Hip supports on a worn frame must sit 15 mm further out for broad wearers, and this removable part fills the gap on the right side. It lies between a flat face of the plastic back housing and the flat foot of a metal side arm. Measured forward and up from the lower rear screw, four M5 screws pass through at (0, 0), (25, 0), (-2, 83) and (17, 83) mm. Midway in each pair, the arm has a key 7 mm along, 14 high and 2.5 proud, with its tip edges chamfered 0.6. The housing has a matching pocket, 7.2 × 14.2 and 2.7 deep. In the plane of the faces the arm brings 52 N·m and 177 N, up to 680 N fore and aft at a pair. It is used in sun, rain and mud; 100 are needed a year.

Screws in clearance holes shouldn't carry this shear, so the spacer passes it on from key to key. It has pockets of 7.2 × 14.2 × 2.7 mm on the arm's side and keys of 7 × 14 × 2.5 on the housing's side. With it removed, the arm's keys fit the housing directly.

ASA stands sunlight, and 100 a year doesn't pay for a mould, so it is printed. It lies flat with its keys up. The shear then acts between layers, but over a full 7 × 14 mm root: 680/98 ≈ 7 MPa. Bearing on the key's flank, 14 × 1.9 mm past the chamfer, is about 26 MPa. Both call for solid infill.

Material is needed only round the screws: two 15 mm thick pads, 36 × 19 and 30 × 19 mm. A 3 mm web joins them, so that the spacer is handled as one piece and both pads go on the right way round.

CAD program (CadQuery, mm):

```python
"""Width spacer right.

x is forward, y up and z outward. The lower rear screw is at (-167, 84); the arm's face is at z = -8, the housing's at z = -23."""

from math import atan2, degrees, hypot
import cadquery as cq

CLEAR = {3: 3.4, 4: 4.5, 5: 5.5}
TRUSS_T, SPACER_T = 16, 15  # thickness of the side arm (truss) and of the spacer; M5 x 25 screws with the spacer, M5 x 10 without
TRUSS_SCREWS = [(-167, 84), (-142, 84), (-169, 167), (-150, 167)]
KEY, KEY_PLAY, KEY_EASE, SPACER_PAD, SPACER_WEB = (7, 14, 2.5), 0.2, 0.6, (11, 19), 3  # a key between each pair of screws takes the shear


def level(z):
    return cq.Workplane("XY", origin=(0, 0, z))


SCREW_PAIRS = [((a[0] + b[0]) / 2, a[1], b[0] - a[0]) for a, b in (TRUSS_SCREWS[:2], TRUSS_SCREWS[2:])]  # u, v, pitch


def keys(z, play=0):
    """The two keys of the side arm or the spacer, or with play their pockets."""
    pair = (
        level(z)
        .pushPoints([p[:2] for p in SCREW_PAIRS])
        .rect(KEY[0] + play, KEY[1] + play)
        .extrude(-(KEY[2] + play))
    )
    if not play:
        pair = pair.faces("<Z").edges().chamfer(KEY_EASE)
    return pair


outer, inner = -TRUSS_T / 2, -TRUSS_T / 2 - SPACER_T

lower, upper = (p[:2] for p in SCREW_PAIRS)
du, dv = upper[0] - lower[0], upper[1] - lower[1]
spacer = (
    level(inner)
    .center((lower[0] + upper[0]) / 2, (lower[1] + upper[1]) / 2)
    .slot2D(hypot(du, dv) + SPACER_WEB, SPACER_WEB, degrees(atan2(dv, du)))
    .extrude(SPACER_T)
)
for u, v, pitch in SCREW_PAIRS:
    pad = (
        level(inner)
        .center(u, v)
        .rect(pitch + SPACER_PAD[0], SPACER_PAD[1])
        .extrude(SPACER_T)
        .edges("|Z")
        .fillet(7)
    )
    spacer = spacer.union(pad)

spacer = spacer.union(keys(inner)).cut(keys(outer, KEY_PLAY))
screw_holes = level(outer).pushPoints(TRUSS_SCREWS).circle(CLEAR[5] / 2).extrude(-SPACER_T)
spacer = spacer.cut(screw_holes)

result = spacer
```
